- Front and right walls of an electrical cabinet beside a gas grill.
- Datum: the cabinet's front left edge, and the top of the beam cover it stands on.
- The beam cover lies under the right part, from 134 mm to the right of the datum onward. Left of it the space below is free down to 36 mm under the datum. There an eave of the beam cover reaches out to 112.5 mm right of the datum, and parts of the moving column pass lower down.
- The cabinet floor is at height 0, the top panel at 595. The right face is at 192 mm. The back panel's outer face is 242 mm behind the front.
- The door is on the left; its opening starts 16 mm behind the front.
- Cable glands hang 14 mm below the floor, left of the beam, and need a shield against splashes.
- A moving column stops 3.6 mm before the front.
- The right wall carries a plate with about 5 kg of devices.
- Heat, fat and wet wiping outside. 150 a year.

The column passes close to the front, so no flange or screw may stand out there. I fold the front and right walls from one sheet, with a plain bend as the corner: one seam less for fat to enter.

The sheet is 1.2 mm stainless 304. That welds cleanly to floor, top and back, and carries 5 kg of devices on its upright wall. A 16 mm return at the front left edge forms one side of the door frame.

The walls reach 35 mm below the floor as a skirt round the glands. On the right a step is cut out of it, so the cabinet can stand on the beam; it clears the beam cover's side by 1.5 mm, and the skirt ends 1 mm above the cover's eave, so it can't be made deeper there. The front wall has no vent holes. Low in the skirt, 26 mm below the floor, they would air only the skirt, which is open below anyway, and let splashes through toward the glands. A fan in the back panel and louvres in the door air the cabinet.

The blank is laser cut, and its edges are brushed after folding.

CAD program (CadQuery, mm):

```python
"""Cabinet body. The origin is the grill's spit axis, at the level its feet stand on; x points right, y to the back.
The brief's datum lies at x = -528, y = 118, z = 223."""

import math
import cadquery as cq

EDGE_BREAK = 0.2  # brushed onto the cut edges of the large panels
BEAM_TOP = 221.5
COVER_LEFT = -394
COVER_T = 1.5
SKIN = 1.2
CABINET_X, CABINET_Y, CABINET_Z = (-528, -336), (118, 360), (188, 818)
CABINET_STEP = (COVER_LEFT - 1.5, BEAM_TOP + COVER_T)
DOOR_WAY = ((134, 341), (226, 804))


def folded(x, x_end, y_end, zs, cut_faces):
    """A sheet folded once, at x on the cabinet's front, with the long edges of its cut faces broken."""
    y, z = CABINET_Y[0], (zs[0] + zs[1]) / 2
    side = math.copysign(SKIN, x_end - x)
    return (
        cq.Workplane("XY", origin=(0, 0, zs[0]))
        .polyline([
            (x, y), (x_end, y), (x_end, y + SKIN),
            (x + side, y + SKIN), (x + side, y_end), (x, y_end),
        ])
        .close()
        .extrude(zs[1] - zs[0])
        .edges("|Z").edges(cq.selectors.NearestToPointSelector((x, y, z)))
        .fillet(2 * SKIN)
        .edges("|Z").edges(cq.selectors.NearestToPointSelector((x + side, y + SKIN, z)))
        .fillet(SKIN)
        .faces(cut_faces).edges()
        .filter(lambda e: e.Length() > 1.4 * SKIN)  # shorter ones run through the sheet
        .chamfer(EDGE_BREAK)
    )


(x0, x1), (y0, y1), (z0, z1) = CABINET_X, CABINET_Y, CABINET_Z
step_x, step_z = CABINET_STEP

# the right side ends above the notch, the left side reaches down beside it
right = folded(x1, step_x, y1 - SKIN, (step_z, z1), "<Z or >Z or >Y")
upper_left = folded(x0, step_x, DOOR_WAY[0][0], (step_z, z1), ">Z or >Y")
lower_left = folded(x0, step_x, DOOR_WAY[0][0], (z0, step_z), "<Z or >Y or >X")

result = upper_left.union(lower_left).union(right)
```
